- A pivot in a robot thumb: two links swing on it, one on each side of a fork.
- Datum: the fork's middle plane.
- The fork has a 3.00 mm reamed hole through two lugs, whose outer faces are 7.2 mm from the datum. The space between the lugs is open.
- Each link is a steel plate 1.2 mm thick with a 3.00 mm hole, lying from 7.3 to 8.5 mm.
- Outside each link comes a washer, 6.5 mm across, 0.5 mm thick and 3.2 mm in the bore.
- At least one end must be closed after assembly, with a stock M1.6 × 3 screw whose head is 3.8 mm across.
- The links must stay free when everything is tight.
- Each link pulls or pushes with up to 80 N.
- Indoor use, no oiling by the user; 500 a year.

Both links have to turn freely on an axle that cannot work loose. I turn it from stainless 303, 2.98 mm across, so the links run with 0.02 mm of play.

One end has a low head, 4.2 mm across and 0.6 mm high, which holds the first washer. The other end is tapped M1.6, and the screw's head holds the second. Under the head the shank is 18.1 mm long, while links, fork and washers stack to 17.8 mm. The screw therefore tightens on the axle's end and never clamps the links.

The shank is bonded into the fork. The bond keeps it from turning while the screw is driven, so the head needs no key socket.

The load acts close to the lug: 80 N × 0.7 mm = 56 N mm. At the drilled end that gives about 24 MPa. A bevel of 0.3 mm leads the plain end through the fork and the links.

CAD program (OpenSCAD, mm):

```openscad
// Link axle.

$fn = 96;

PITCH = 0.35;  // M1.6
RUN = 0.05;
LEAD_IN = 0.3;
AXLE_D = 3;
AXLE_THREAD = 1.6;
LINK_HEAD = [4.2, 0.6];  // diameter and height
LINK_WASHER_T = 0.5;
THUMB_PLAY = 0.02;  // its axles are e7 in holes reamed H7
PLATE_T = 1.2;
CROSS_Z = 7.3;
THREAD_DEPTH = 3.6;
eps = 0.01;

pilot_depth = THREAD_DEPTH + 3 * PITCH;
pilot_d = AXLE_THREAD - PITCH;

half = CROSS_Z + PLATE_T + LINK_WASHER_T + RUN;
d = AXLE_D - THUMB_PLAY;

profile = [
    [-half - LINK_HEAD[1], LINK_HEAD[0] - 2 * LEAD_IN],
    [-half - LINK_HEAD[1] + LEAD_IN, LINK_HEAD[0]],
    [-half, LINK_HEAD[0]],
    [-half, d],
    [half - LEAD_IN, d],
    [half, d - 0.3]
];

// A turned body along x from points (x, diameter).
module spin(profile) {
    rotate([0, 90, 0])
        rotate_extrude()
            polygon([
                [0, profile[0][0]],
                for (p = profile) [p[1] / 2, p[0]],
                [0, profile[len(profile) - 1][0]]
            ]);
}

// A blind hole into the +x end.
module drill(d, depth) {
    translate([half - depth, 0, 0])
        rotate([0, 90, 0])
            cylinder(d = d, h = depth + eps);
}

difference() {
    spin(profile);
    drill(AXLE_THREAD, THREAD_DEPTH);
    drill(pilot_d, pilot_depth);
}
```
